A centrifuge rotor of 91.5 mm radius turns at 11,000 rpm, and needs a chamber round it that stops the pieces if it bursts, at up to 105 m/s, and keeps spilt blood and broken glass off the electrics below. With heights from the tops of four M8 pillars at (±72, ±26) mm from the spindle, which carry the chamber under sealing washers 14 mm across, the rotor's rim runs from 31.5 to 46 mm; above it the housing's skirt, 103.2 mm in inner radius, ends at 59.8 mm and carries a foam ring 4 mm thick and 4 mm wide, to be squeezed by about 30%. The motor, 62 mm across, sways on rubber and reaches 8 mm up through the floor, where a rubber boot grips the edge of an 84 mm opening; the chamber is wiped with 70% ethanol, and 3,000 are made a year. Mains wiring runs below, so a chamber of metal must be earthed, by a lead from the chassis that ends in an M4 ring terminal under the floor, at (52, 58) mm from the spindle.

Containment and wiping both point to a seamless metal vessel. I chose stainless 304, 1.5 mm thick, which ethanol and blood don't harm, and polished it so that it wipes clean. It is spun over a former: at 3,000 a year a pair of drawing dies would have little to earn back.

The inner radius is 103.8 mm. That leaves 12.3 mm round the rotor, and puts the wall 0.6 mm outside the skirt's edge, so drips fall inside. The wall is 57 mm high. It ends 2.8 mm under the skirt, which squeezes the 4 mm foam by 30%, and stands 11 mm above the rotor's rim.

The corner has a 16 mm inside radius, easy to spin and to wipe. The floor stays flat out to a radius of 87.8 mm, while the sealing washers reach 83.6 mm; a corner of 21 mm would lift their edges. The upright wall begins 17.5 mm up, well below the rim that it has to stop. Holes of 8.5 mm take the pillar screws. The earth lead goes on an M4 x 10 stainless weld stud under the floor, which needs no further hole. The stud is a bought part and isn't in the model, but no bowl may be fitted without it: a hand that wipes the bowl touches bare metal.

The model, in build123d:

```python
"""Bowl."""

from build123d import *

PILLARS = [(x, y) for x in (-72, 72) for y in (-26, 26)]
PILLAR_D = 8
BOWL_R = 105.3
BOWL_H = 57
BOWL_T = 1.5
BOWL_CORNER = 16
BOWL_HOLE = 84


def outline(*corners):
    """A face through corners (x, y) or (x, y, radius)."""
    with BuildSketch() as sketch:
        add(Face(Wire.make_polygon([c[:2] for c in corners])))
        for x, y, radius in (c for c in corners if len(c) == 3):
            fillet(sketch.vertices().sort_by_distance((x, y, 0))[0], radius)
    return sketch.face()


def turned(*corners, arc=360):
    """A profile (r, z) revolved about z; an arc lies evenly about -y."""
    return Solid.revolve(Plane.XZ * outline(*corners), arc, Axis.Z).rotate(Axis.Z, -90 - arc / 2)


inner, hole = BOWL_R - BOWL_T, BOWL_HOLE / 2
with BuildPart() as bowl:
    add(turned((hole, 0), (BOWL_R, 0, BOWL_CORNER + BOWL_T), (BOWL_R, BOWL_H), (inner, BOWL_H), (inner, BOWL_T, BOWL_CORNER), (hole, BOWL_T)))
    with Locations(PILLARS):
        Hole(PILLAR_D / 2 + 0.25)

result = bowl.part
```
